This pinion sits on a servo motor's shaft and drives a gear of 86 teeth, module 1.5, at 84 mm between axes, in the base joint of a robot arm. Measured from the motor's face, the 19 mm shaft has its shoulder at 6 mm and its end at 40 mm, with a key 6 mm wide that stands 12 mm from the axis; an M6 end screw with a 25 mm washer clamps the part, and the gear's teeth lie from 21 to 39 mm. It runs in grease in a 48 mm bore at about 3,000 rpm, with peaks of 15 N m and constant reversals; the yearly need is 300.

The distance between axes leaves 26 teeth: 2 × 84 / 1.5 − 86. Their tips reach 42 mm, 3 mm clear of the bore all round.

At 15 N m the tooth force is 15 / 0.0195 = 770 N, or about 80 MPa at the tooth's root over 18 mm. That is modest, but the flanks roll at motor speed all day. So I take 16MnCr5, turned, hobbed and case hardened, with the bore ground afterwards to run true.

The teeth run from 19 to 41 mm, 2 mm past the gear at each end, so small errors in height cost no contact. A plain 30 mm hub fills the space back to the shaft's shoulder. The end at 41 mm stands 1 mm beyond the shaft, so the washer clamps the pinion and not the shaft. Over the keyway 5 mm of steel remain below the tooth gaps, and in the hub 2.8 mm over its middle and 2.4 mm at its corners.

CAD program (build123d, mm):

```python
"""J1 pinion."""

import math
from typing import NamedTuple
from build123d import *

LEAD = 0.5  # lead-in chamfer of seats and spigots


def polar(r, degrees, at=(0, 0)):
    return at[0] + r * math.cos(math.radians(degrees)), at[1] + r * math.sin(math.radians(degrees))


def circle_of(pcd, count, start=0, at=(0, 0)):
    return [polar(pcd / 2, start + 360 * k / count, at) for k in range(count)]


def turned_about(plane, *profile):
    """A solid of revolution about the plane's normal, from (radius, height) corners; a third number rounds that corner."""
    with BuildPart() as part:
        with BuildSketch(Plane(plane.origin, x_dir=plane.x_dir, z_dir=-plane.y_dir)):
            add(outline(*profile))
        revolve(axis=Axis(plane.origin, plane.z_dir))
    return part.part


def outline(*points):
    """A sketch through (x, y) corners; a third number rounds that corner."""
    flat = [p[:2] for p in points]
    if sum(a[0] * b[1] - b[0] * a[1] for a, b in zip(flat, flat[1:] + flat[:1])) < 0:
        flat.reverse()
    with BuildSketch() as sketch:
        Polygon(*flat, align=None)
        for p in points:
            if len(p) > 2:
                fillet(sketch.vertices().sort_by_distance(p[:2])[0], p[2])
    return sketch.sketch


def stepped(start, steps, inside=False, edge=LEAD):
    """(radius, z) corners of a turned surface from (diameter, z of its end) steps, with the outer corners chamfered."""
    out, way, z = [], -1 if inside else 1, start
    for k, (d, end) in enumerate(steps):
        r = d / 2
        before, after = (way * (r - steps[j][0] / 2) if 0 <= j < len(steps) else math.inf for j in (k - 1, k + 1))
        c = min(edge, (end - z) / 3)
        out += [(r - way * c, z), (r, z + c)] if before > 1.5 * c else [(r, z)]
        out += [(r, end - c), (r - way * c, end)] if after > 1.5 * c else [(r, end)]
        z = end
    return out


class Turned(NamedTuple):
    """A round piece along z: where it starts, and its outside and bore as (diameter, z of the step's end)."""
    start: float
    outside: list
    bore: list = []
    edge: float = LEAD

    def solid(self):
        hole = stepped(self.start, self.bore, True, self.edge) if self.bore else [(0, self.start), (0, self.outside[-1][1])]
        return turned_about(Plane.XY, *stepped(self.start, self.outside, edge=self.edge), *hole[::-1])


PRESSURE_ANGLE = 20


class Gear(NamedTuple):
    module: float
    teeth: int
    shift: float = 0
    backlash: float = 0.08

    @property
    def tip(self):
        return self.module * (self.teeth + 2 + 2 * self.shift)

    @property
    def root(self):
        return self.module * (self.teeth - 2.5 + 2 * self.shift)

    def half_tooth(self, r):
        """Half the tooth's angle at radius r, in degrees."""
        alpha, pitch_r = math.radians(PRESSURE_ANGLE), self.module * self.teeth / 2
        roll = math.acos(min(1, pitch_r * math.cos(alpha) / r))
        thickness = self.module * (math.pi / 2 + 2 * self.shift * math.tan(alpha)) - self.backlash
        return math.degrees(thickness / 2 / pitch_r + math.tan(alpha) - alpha - math.tan(roll) + roll)

    def gaps(self):
        """The tooth gaps; a tooth lies on x."""
        root, tip, step = self.root / 2, self.tip / 2 + 0.2, 360 / self.teeth
        foot = max(root + 0.3 * self.module, self.module * self.teeth / 2 * math.cos(math.radians(PRESSURE_ANGLE)))
        one, other = ([polar(r, way * (step / 2 - self.half_tooth(r))) for r in (foot, (foot + tip) / 2, tip)] for way in (-1, 1))
        low = step / 2 - self.half_tooth(foot) - math.degrees(0.15 * self.module / root)
        with BuildSketch() as gap:
            with BuildLine():
                ThreePointArc(*one)
                Polyline(one[2], (tip + 1, 0), other[2])
                ThreePointArc(*other[::-1])
                Polyline(other[0], polar(root, low), polar(root, -low), one[0])
            make_face()
        return Sketch([gap.sketch.face().rotate(Axis.Z, step * (k + 0.5)) for k in range(self.teeth)])


def cut_through(sketch, z, height):
    """Takes teeth, grooves or a keyway out of the part that is being built."""
    extrude(sketch.moved(Pos(0, 0, z)), height, dir=(0, 0, 1), clean=False, mode=Mode.SUBTRACT)


class Key(NamedTuple):
    """DIN 6885 A: lies along z from `start`, on the +x side of its shaft."""
    shaft: float
    width: float
    length: float
    start: float
    sunk: float

    @property
    def reach(self):
        return self.shaft / 2 - self.sunk + self.width + 0.2

    def keyway(self):
        return outline((0, -self.width / 2), (self.reach, -self.width / 2), (self.reach, self.width / 2), (0, self.width / 2))


class Servo(NamedTuple):
    frame: float
    spigot: float
    spigot_h: float
    pcd: float
    screw: int
    shaft: float
    shaft_l: float
    flange: float  # this and the next three: how far behind the face each part ends
    stator: float
    brake: float
    length: float

    @property
    def holes(self):
        return circle_of(self.pcd, 4, 45)

    @property
    def o_ring(self):
        return self.spigot - 5

    @property
    def sockets(self):
        """Of a small motor: for power and brake, and for the encoder."""
        side = Plane((self.frame / 2 + SOCKET_RISE, 0, 0), x_dir=(0, -1 if self == ELBOW_MOTOR else 1, 0), z_dir=(1, 0, 0))
        return [side.shift_origin(side.origin + (0, 0, z)) for z in (0.3 * self.frame - self.stator, -(self.brake + self.length) / 2)]


SOCKET_RISE = 4
MAIN_MOTOR = Servo(110, 95, 5, 130, 8, 19, 40, 12, 184, 202, 254)  # ordered with the short shaft that reducers take
ELBOW_MOTOR = Servo(80, 70, 3, 90, 6, 19, 35, 8, 138, 150, 182)
ROLL_MOTOR = Servo(60, 50, 3, 70, 5, 14, 30, 7, 96, 108, 136)
MOTOR_KEYS = {MAIN_MOTOR: Key(19, 6, 28, 9, 3.5), ELBOW_MOTOR: Key(19, 6, 22, 9, 3.5), ROLL_MOTOR: Key(14, 5, 20, 8, 3)}
COLLAR = 6
J1_PINION = Gear(1.5, 26)
PINION_TEETH_FROM = 19
PINION_END = 41
PINION_BLANK = Turned(COLLAR, [(30, PINION_TEETH_FROM), (J1_PINION.tip, PINION_END)], [(MAIN_MOTOR.shaft, PINION_END)])

with BuildPart() as part:
    add(PINION_BLANK.solid())
    cut_through(J1_PINION.gaps(), PINION_TEETH_FROM, PINION_END - PINION_TEETH_FROM)
    cut_through(MOTOR_KEYS[MAIN_MOTOR].keyway(), 0, PINION_END)

result = part.part
```
